Pallets in a parking tower are steadied by wheels in an upright guide channel, 125 mm wide with a wall of 8 mm. Near the top the path forks: one wheel turns inward, while another runs straight on in front of the flanges. We need the back of that fork.

Datum: the channel's upper end, on its centre line. The turning wheel is 90 mm across. Its path bends inward by 22.5 degrees at a radius of 1,786 mm, then by 12.5 degrees at 1,185 mm. Flanges 8 mm thick follow it, centred 58.5 mm either side. Beyond the bends the outer flange runs straight for 360 mm, and the inner one turns off by 35 degrees at a radius of 480 mm.

A 60 mm square support meets the back on the channel's own line, 553 mm up. The next channel starts at 860 mm; it guides the other wheel, and its back stands 40 mm further forward, toward the wheels. Wheels push sideways with 1 kN. Outdoors; 60 a year.

A bent channel won't do here, since its flanges stay parallel and these must spread into a mouth. So the back is a flat plate, cut to the outer edges of both flanges, which are then welded along it. The plate itself is the template that sets their distance.

The support stands on the straight line, while the wheel's path has already moved about 88 mm inward at that height. I therefore add a straight strip 125 mm wide to the curved band, in the same piece. It runs on up to 860 mm, where the next channel starts 32 mm in front of it; the two don't touch.

S355 plate of 8 mm continues the lower channel's wall, so the two butt together flush. With 1 kN from a wheel, strength isn't the question. It is laser-cut with no holes and no bends. The second one in a tower is the same piece turned over.

The model, in build123d:

```python
"""Fork back. Here the deck's wheel turns inward, while the arm's wheel runs straight on in front of the flanges.

The plate is drawn lying flat: x points up from the channel's upper end, y inward.
"""

import math
from collections import namedtuple
from build123d import *

Stock = namedtuple("Stock", "kind w h wall", defaults=(0, 0))  # w is the diameter of round stock


def sin(degrees):
    return math.sin(math.radians(degrees))


def cos(degrees):
    return math.cos(math.radians(degrees))


def polar(radius, degrees, centre=(0, 0)):
    return centre[0] + radius * cos(degrees), centre[1] + radius * sin(degrees)


PITCH = 460
WHEEL_PITCHES = 8
HALF_LINK = 180 / WHEEL_PITCHES
CHAIN_R = PITCH / 2 / sin(HALF_LINK)
CHORD_R = CHAIN_R * cos(HALF_LINK)
HANGER_REACH = 630
GUIDE_CHANNEL = Stock("channel", 125, 50, 8)
GUIDE_FLAT = Stock("rect", 8, 40)
TURN_R = CHORD_R + HANGER_REACH
EASE_R = TURN_R + CHAIN_R  # leads from the straight into the turn, from half a pitch before its centre
GUIDE_FLANGE = (GUIDE_CHANNEL.w - GUIDE_CHANNEL.wall) / 2
FORK_SWEEP, SWITCH_AFTER = 35, 860


def beside(moves, offset):
    """The same straights and bends, so far further out."""
    return [(move[0], move[1] + offset) if isinstance(move, tuple) else move for move in moves]


GUIDE_BEND, FORK = ([(HALF_LINK, EASE_R), (sweep - HALF_LINK, TURN_R)] for sweep in (90, FORK_SWEEP))
FORK_LEAD, FORK_FLANGE = [*beside(FORK, -GUIDE_FLANGE), (35, 480)], [*beside(FORK, GUIDE_FLANGE), 360]  # both flare by 50


def centre_line(moves, start=(0, 0)):
    """Straights and left-hand bends, setting out along x."""
    here, heading = start, 0
    with BuildLine() as line:
        for move in moves:
            if isinstance(move, tuple):
                angle, radius = move
                centre = polar(radius, heading + 90, here)
                CenterArc(centre, radius, heading - 90, angle)
                heading += angle
                here = polar(radius, heading - 90, centre)
            else:
                Line(here, polar(move, heading, here))
                here = polar(move, heading, here)
    return line.wire()


def guide_band(outer_flange, inner_flange):
    """The back of the anti-swing rail under two bent flanges."""
    outer, inner = (centre_line(beside(moves, s * GUIDE_FLAT.w / 2), (0, -s * GUIDE_CHANNEL.w / 2)) for moves, s in ((outer_flange, 1), (inner_flange, -1)))
    return between_lines(outer, inner)


def between_lines(a, b):
    with BuildSketch() as s:
        with BuildLine():
            add([*a.edges(), *b.edges()])
            Line(a @ 0, b @ 0)
            Line(a @ 1, b @ 1)
        make_face()
    return s.sketch


with BuildPart() as p:
    with BuildSketch():
        add(guide_band(FORK_FLANGE, FORK_LEAD))
        Rectangle(SWITCH_AFTER, GUIDE_CHANNEL.w, align=(Align.MIN, Align.CENTER))
    extrude(amount=GUIDE_CHANNEL.wall)

result = p.part
```
